- Seals the foot of a signal cable's outlet cap on a motor cover, and keeps thin wires off the edge of the hole they pass.
- Datum: midway between the cap's two screws (y = ±10) on the cover's seat, z up, cable leaving toward +x.
- Hole in the cover: a slot 10 across (y) and 7 along (x), centred at x = −0.6, through a wall about 3 thick.
- Cap above: a recess 1.2 deep, from x = −6 to the cap's open front at 7.5, and 14.2 wide.
- A rubber bush round the cable presses down on the gasket from x = 4.2 to 7.5.
- Nine AWG28 wires pass through. The plug on their inner end (JST GH, nine-way) is threaded through before them, end first.
- IP55, oil mist, about 90 °C.
- 20,000 a year.

One piece does both jobs: a flat pad for the seal and a collar for the wires. The collar rules out cutting from sheet, so it is compression-moulded. FKM stands the oil and the heat.

The pad is 1.5 mm thick in a 1.2 mm recess, a squeeze of 20 %. It measures 13.2 × 13.6 mm, leaving 0.3 mm at the back and sides for the rubber to spread into. It runs forward to x = 7.5, so the bush lands on rubber over its whole length and no gap opens between the two.

The collar fills the slot and goes 3.5 mm down, just past the wall's inner edge, where the wires would otherwise rub. It is 0.9 mm thick, which leaves an opening of about 8 × 5 mm. One degree of taper helps it into the hole and out of the mould.

The model, in build123d:

```python
"""Encoder cap gasket."""

from build123d import *

CAP_GASKET_T = 1.5
COLLAR_T = 0.9
SIGNAL = dict(x=-110, seat=42.1, front=7.5, back=7, half=14, corner=(4, 7), ledge=4.4, high=10.8, lean=2.8, screw=10, head=4.3,
              roof=[(13.4, 4.4), (7.8, 10.8)], cable=5.6, axis=5.1, bush=(4.2, 7.5), bush_d=7.8, bead=True,
              ferrule=(0.7, 6.2, 8.2), room=(-4.4, 4, 7.8), hole=(-0.6, 7, 10), collar=3.5, rib=6, gasket=(-5.7, 7.5, 6.8))


def lead_hole(cap, z=0, inset=0):
    """Round, or a slot that passes the cable's inner plug end first."""
    x, along, across = cap["hole"]
    with BuildSketch(Plane.XY.offset(z), mode=Mode.PRIVATE) as outline:
        with Locations((x, 0)):
            if across > along:
                SlotOverall(across - 2 * inset, along - 2 * inset, rotation=90)
            else:
                Circle(along / 2 - inset)
    return outline.sketch


def gasket_outline(cap, grow=0):
    start, end, half = cap["gasket"]
    with BuildSketch(mode=Mode.PRIVATE) as outline:
        with Locations(((start + end) / 2, 0)):
            RectangleRounded(end - start + 2 * grow, 2 * (half + grow), 2 + grow)
    return outline.sketch


cap = SIGNAL

with BuildPart() as gasket:
    extrude(gasket_outline(cap), CAP_GASKET_T)
    extrude(lead_hole(cap), -cap["collar"], taper=1)
    extrude(lead_hole(cap, CAP_GASKET_T, COLLAR_T), -cap["collar"] - CAP_GASKET_T, taper=1, mode=Mode.SUBTRACT)

result = gasket.part
```
